This piece stands still under a robot's turret and leads the cables into it. Heights are from its underside; x points to the rear.

- Below: a flat plate with six M16 threads, at 244 mm out and 25 mm either side of 60, 180 and 300 degrees. Two 12 mm pins stand 14 mm proud at 60 and 300 degrees, radius 244.
- Above: a gear unit's fixed face, 176 mm across, at 133, with nine M12 threads on a 142 circle, screwed from below. Its turning case starts at 138, the turret's skirt (radius 145) at 168.
- Rear: a connector box at x = 280, 236 wide, from 18 to 186, on four M8 screws at y ±104, heights 38 and 138. A 46 mm cable bundle goes from there up the axis.
- Small fittings: a clip with an M8 stud hangs from the ceiling (height 112) at x = 110 and holds the bundle at height 60. An earth lug sits on the rear face, inside the box, on an M4 screw at y = -102, height 88. An M6 mark screw stands on top at x = 25, y = -176, height 126.
- A pin circling at radius 170, down to 142, is halted at the rear with 14.4 kN by a stop 180 high.

Tilt: 3,850 Nm. Yearly: 150.

A drum, three feet, a cable duct and a stop in one piece would be a long welding job that warps. At 150 a year a pattern pays, so it is sand cast in ductile iron with one core, then milled on its faces and seats.

The drum has a 16 mm wall and is open below, so the nine screws can be reached. Their roof is 19 mm thick, and a recess 3 mm deep centres the gear unit. A 70 mm hole passes the cables.

Tipping about two feet, the third pulls with 3,850 / (1.5 x 0.244) = 10.5 kN, or 5.3 kN a bolt. Each foot is spot-faced to 24 mm, and two ribs carry its load up into the drum.

The duct rises to 192 mm at its rear face, where the box sits. Its roof is cut back as a cone, so that the circling pin passes. The stop is a cast lug between duct and skirt; it begins at radius 150, 5 mm clear of the skirt.

The part in build123d (millimetres):

```python
"""Base."""

import math
from functools import cache
from typing import NamedTuple
from build123d import *

def polar(radius, angle, about=(0, 0)):
    return about[0] + radius * math.cos(math.radians(angle)), about[1] + radius * math.sin(math.radians(angle))


def pitch_circle(d, count, start=0):
    return [polar(d / 2, start + 360 * k / count) for k in range(count)]


def corners(x, y, about=(0, 0)):
    return [(about[0] + i * x, about[1] + j * y) for i, j in ((1, 1), (-1, 1), (-1, -1), (1, -1))]


def spun(spots, angles):
    return [polar(math.hypot(x, y), math.degrees(math.atan2(y, x)) + a) for a in angles for x, y in spots]


def top(z):
    return Plane.XY.offset(z)


def under(z):
    return Plane((0, 0, z), (1, 0, 0), (0, 0, -1))


def right(x):
    return Plane.YZ.offset(x)


def flipped(spots):
    """The same spots, for a face that looks down."""
    return [(x, -y) for x, y in spots]


CENTRE = [(0, 0)]
LEAD_IN = 0.5
PITCH = {3: 0.5, 4: 0.7, 5: 0.8, 6: 1.0, 8: 1.25, 10: 1.5, 12: 1.75, 16: 2.0, 20: 2.5}
CLEARANCE = {3: 3.4, 4: 4.5, 5: 5.5, 6: 6.6, 8: 9, 10: 11, 12: 13.5, 16: 17.5, 20: 22}
COUNTERBORE = {4: 8, 5: 10, 6: 11, 8: 15, 10: 18}


class Holes(NamedTuple):
    """Holes that go down from a face. kind: drill, tap, flat (counterbore), pocket, ream and bore (H7, with a lead-in), or sink (the cone at the mouth of a hole of d)."""
    face: Plane
    spots: list
    d: float
    depth: float
    kind: str = "drill"
    pitch: float = 0  # of a fine thread

    def within(self, place):
        """As seen from a piece that stands at that place."""
        return self._replace(face=Plane(place.inverse() * self.face.location))

    def out_of(self, place):
        """As seen from the link in which their frame stands at that place."""
        return self._replace(face=Plane(place * self.face.location))


class Bolts(NamedTuple):
    """A ring or row of screws. Their heads bear on the seat, and grip is the way from there to the tapped face."""
    seat: Plane
    spots: list
    d: int
    length: int
    grip: float
    standard: str = "ISO4762"

    def out_of(self, place):
        return self._replace(seat=Plane(place * self.seat.location))

    def within(self, place):
        return self.out_of(place.inverse())

    def clear(self, start=0, end=None):
        return Holes(self.seat.offset(-start), self.spots, CLEARANCE[self.d], (end or self.grip) - start)

    def sunk(self, depth):
        return Holes(self.seat.offset(depth), self.spots, COUNTERBORE[self.d], depth, "flat")

    def tapped(self, depth=None):
        return Holes(self.seat.offset(-self.grip), self.spots, self.d, depth or math.ceil(self.length - self.grip + 1.5 * PITCH[self.d]), "tap")

    def places(self, frame):
        return [frame * self.seat.location * Pos(*spot) for spot in self.spots]


class Clip(NamedTuple):
    """A lined clip round the harness. It is screwed into the face at its place, and its ring lies along y."""
    place: Location
    bore: float
    high: float
    thread: int

    @property
    def stud(self):
        return 1.5 * self.thread

    def tapped(self):
        return Holes(Plane(self.place), CENTRE, self.thread, math.ceil(self.stud + 1.5 * PITCH[self.thread]), "tap")


class Reducer(NamedTuple):
    """z runs from the output face toward the motor."""
    output_d: float
    race_d: float
    bore: float
    case_z: float
    case_d: float
    flange_d: float
    flange_z0: float
    flange_z1: float
    pilot_d: float
    pilot_z: float
    body_d: float
    length: float
    input_d: float
    input_z: float
    nose: tuple = ()  # a narrower step of the case at its output end: diameter, and the z at which it ends


DRAFT = 1.0
REDUCER_1 = Reducer(176, 160, 62, 5, 199, 250, 19, 35, 199, 47, 186, 88, 100, 99)
EARTH_LUG = (4.3, 9, 2)
FEET = (60, 180, 300)
DRUM_R, DRUM_H, DRUM_WALL, DRUM_SHOULDER, BASE_TOP = 200, 128, 16, 36, 136
PLINTH_R, PLINTH_H = 206, 24
BASE_FOOT_R, BASE_FOOT_W, BASE_RIB_T, BASE_RIB_TOE, BASE_RIB_TOP = 276, 124, 14, 246, 176
BASE_CEILING = 112
DUCT_X, DUCT_W, DUCT_H, DUCT_SLOPE = 280, 240, 192, [(197, 112), (232, 196)]
DUCT_ROOM_W, DUCT_FLOOR, DUCT_LOW, DUCT_HIGH, DUCT_STEP = 190, 26, 104, 176, (210, 241)
STOP_LUG_X, STOP_LUG_W, STOP_LUG_H = 150, 28, 180
BASE_MARK_AT, BASE_MARK_PAD, BASE_MARK_Z = (25, -176), (30, 28), 126
BASE_MARK_SCREW = Bolts(top(BASE_MARK_Z), [BASE_MARK_AT], 6, 8, 0, "ISO7380")
AXIS_1 = Pos(0, 0, 133)
BASE_WASHER_T = 3
BASE_BOLTS = Bolts(top(PLINTH_H + BASE_WASHER_T), spun([(244, -25), (244, 25)], FEET), 16, 45, PLINTH_H + BASE_WASHER_T, "ISO4017")
GUIDE_SPOTS, GUIDE_PIN = spun([(244, 0)], FEET[::2]), (12, 28)  # one pin is round and the other a diamond
TOOLING_SPOTS, TOOLING_D, SPOT_FACE = spun([(262, 0)], FEET), 9, 2  # holes by which the casting is screwed to the mill
OUTPUT_1_SCREWS = Bolts(under(114), pitch_circle(142, 9), 12, 40, 19)
BOX_X = 362
PANEL_T = 4
PANEL_X = BOX_X + PANEL_T
PANEL_SCREWS = Bolts(right(PANEL_X), corners(104, 50, (0, 88)), 8, 100, PANEL_X - DUCT_X)
BASE_EARTH = Bolts(right(DUCT_X + EARTH_LUG[2]), [(-102, 88)], 4, 6, EARTH_LUG[2])
HARNESS_Z, BASE_CLIP_X = 60, 110
BASE_CLIP = Clip(Pos(BASE_CLIP_X, 0, BASE_CEILING) * Rot(180, 0, 90), 50, BASE_CEILING - HARNESS_Z, 8)
BASE_HOLES = {
    "tooling": [Holes(under(0), flipped(TOOLING_SPOTS), TOOLING_D, PLINTH_H + SPOT_FACE)],
    "under": [Holes(under(BASE_CEILING), CENTRE, 164, 2, "pocket")],
    "top": [Holes(top(BASE_TOP), CENTRE, REDUCER_1.output_d, BASE_TOP - AXIS_1.position.Z, "bore"), Holes(top(PLINTH_H + SPOT_FACE), BASE_BOLTS.spots, 32, SPOT_FACE, "pocket")],
    "jig": [OUTPUT_1_SCREWS.clear(), Holes(under(0), flipped(GUIDE_SPOTS), GUIDE_PIN[0], 16, "ream"), BASE_BOLTS.clear(BASE_WASHER_T), PANEL_SCREWS.tapped(),
            BASE_EARTH.tapped(), BASE_CLIP.tapped(), BASE_MARK_SCREW.tapped()],
}
BASE_CABLE_HOLE = 70
FROM_TOP = (Align.CENTER, Align.CENTER, Align.MAX)
SUBTRACT = Mode.SUBTRACT


def bore(*groups):
    """Cuts these holes in the part that is being built."""
    for holes in groups:
        with Locations(holes.face):
            with Locations(*holes.spots):
                Cylinder(holes.d / 2, holes.depth, align=FROM_TOP, mode=SUBTRACT)
                if mouth := {"ream": LEAD_IN, "bore": LEAD_IN, "sink": holes.depth}.get(holes.kind):
                    Cone(holes.d / 2, holes.d / 2 + mouth, mouth, align=FROM_TOP, mode=SUBTRACT)


def every(holes):
    return [group for side in holes.values() for group in side]


def outline(points, radius=0, on=Plane.XY):
    """A polygon with rounded corners."""
    with BuildSketch(on) as sketch:
        with BuildLine():
            if radius:
                FilletPolyline(*points, radius=radius, close=True)
            else:
                Polyline(*points, close=True)
        make_face()
    return sketch.sketch


def drafted(sketch, height, edge=0, taper=DRAFT):
    """A cast prism that stands on the parting plane."""
    with BuildPart() as prism:
        extrude(sketch, amount=height, taper=taper)
        if edge:
            fillet(prism.faces().sort_by(Axis.Z)[-1].edges(), edge)
    return prism.part


@cache
def base_skin():
    foot = [(150, -BASE_FOOT_W / 2), (BASE_FOOT_R, -BASE_FOOT_W / 2), (BASE_FOOT_R, BASE_FOOT_W / 2), (150, BASE_FOOT_W / 2)]
    rib_y = BASE_FOOT_W / 2 - BASE_RIB_T / 2 - 3
    with BuildPart() as duct:
        extrude(outline([(-DUCT_W / 2, 0), (DUCT_W / 2, 0), (DUCT_W / 2 - 4, DUCT_H), (4 - DUCT_W / 2, DUCT_H)], [0, 0, 20, 20], right(120)), amount=DUCT_X - 120)
        revolve(outline([(0, DUCT_SLOPE[0][1]), *DUCT_SLOPE, (0, DUCT_SLOPE[1][1])], on=Plane.XZ), axis=Axis.Z, mode=SUBTRACT)
    with BuildPart() as skin:
        drum = [(0, 0), (PLINTH_R, 0), (PLINTH_R - 0.5, PLINTH_H - 2), (DRUM_R, PLINTH_H + 4), (DRUM_R - 2, DRUM_H - 6), (112, BASE_TOP), (0, BASE_TOP)]
        revolve(outline(drum, [0, 0, 2, 3, DRUM_SHOULDER, 0, 0], Plane.XZ), axis=Axis.Z)
        for angle in FEET:
            add(Rot(0, 0, angle) * drafted(outline(foot, 20), PLINTH_H + SPOT_FACE, 3, 2 * DRAFT))
            for y in (-rib_y, rib_y):
                with BuildSketch(Plane(Rot(0, 0, angle) * Pos((140 + BASE_RIB_TOE) / 2, y, PLINTH_H - 4))):
                    RectangleRounded(BASE_RIB_TOE - 140, BASE_RIB_T + 2, 5)
                with BuildSketch(Plane(Rot(0, 0, angle) * Pos((144 + BASE_RIB_TOP) / 2, y, DRUM_H + 5))):
                    RectangleRounded(BASE_RIB_TOP - 144, BASE_RIB_T - 2, 5)
                loft(ruled=True)
        add(duct.part)
        add(Pos(0, 0, DUCT_LOW) * drafted(outline(corners(38, STOP_LUG_W / 2 + 1, (STOP_LUG_X + 38, 0)), 5), STOP_LUG_H - DUCT_LOW, 3))
        add(Pos(*BASE_MARK_AT, DRUM_H - DRUM_SHOULDER) * drafted(outline(corners(BASE_MARK_PAD[0] / 2, BASE_MARK_PAD[1] / 2), 4), BASE_MARK_Z - DRUM_H + DRUM_SHOULDER, 2))
    return skin.part


@cache
def base_room(past=0):
    """The inside of the base; with past, it runs that far out of its openings."""
    wall = DRUM_R - DRUM_WALL
    with BuildPart() as duct:
        extrude(outline(corners(DUCT_ROOM_W / 2, (DUCT_HIGH - DUCT_FLOOR) / 2, (0, (DUCT_HIGH + DUCT_FLOOR) / 2)), 16, right(120)), amount=DUCT_X + past - 120)
        revolve(outline([(0, DUCT_LOW), (DUCT_STEP[0], DUCT_LOW), (DUCT_STEP[1], DUCT_HIGH + 2), (0, DUCT_HIGH + 2)], [0, 12, 0, 0], Plane.XZ), axis=Axis.Z, mode=SUBTRACT)
    with BuildPart() as room:
        inside = [(0, -past), (wall + 3 * past / BASE_CEILING, -past), (wall - 3, BASE_CEILING), (BASE_CABLE_HOLE / 2, BASE_CEILING), (BASE_CABLE_HOLE / 2, BASE_TOP + past), (0, BASE_TOP + past)]
        revolve(outline(inside, [0, 0, DRUM_SHOULDER, 0, 0, 0], Plane.XZ), axis=Axis.Z)
        add(duct.part)
    return room.part


with BuildPart() as base:
    add(base_skin())
    add(base_room(), mode=SUBTRACT)
    bore(*every(BASE_HOLES))

result = base.part
```
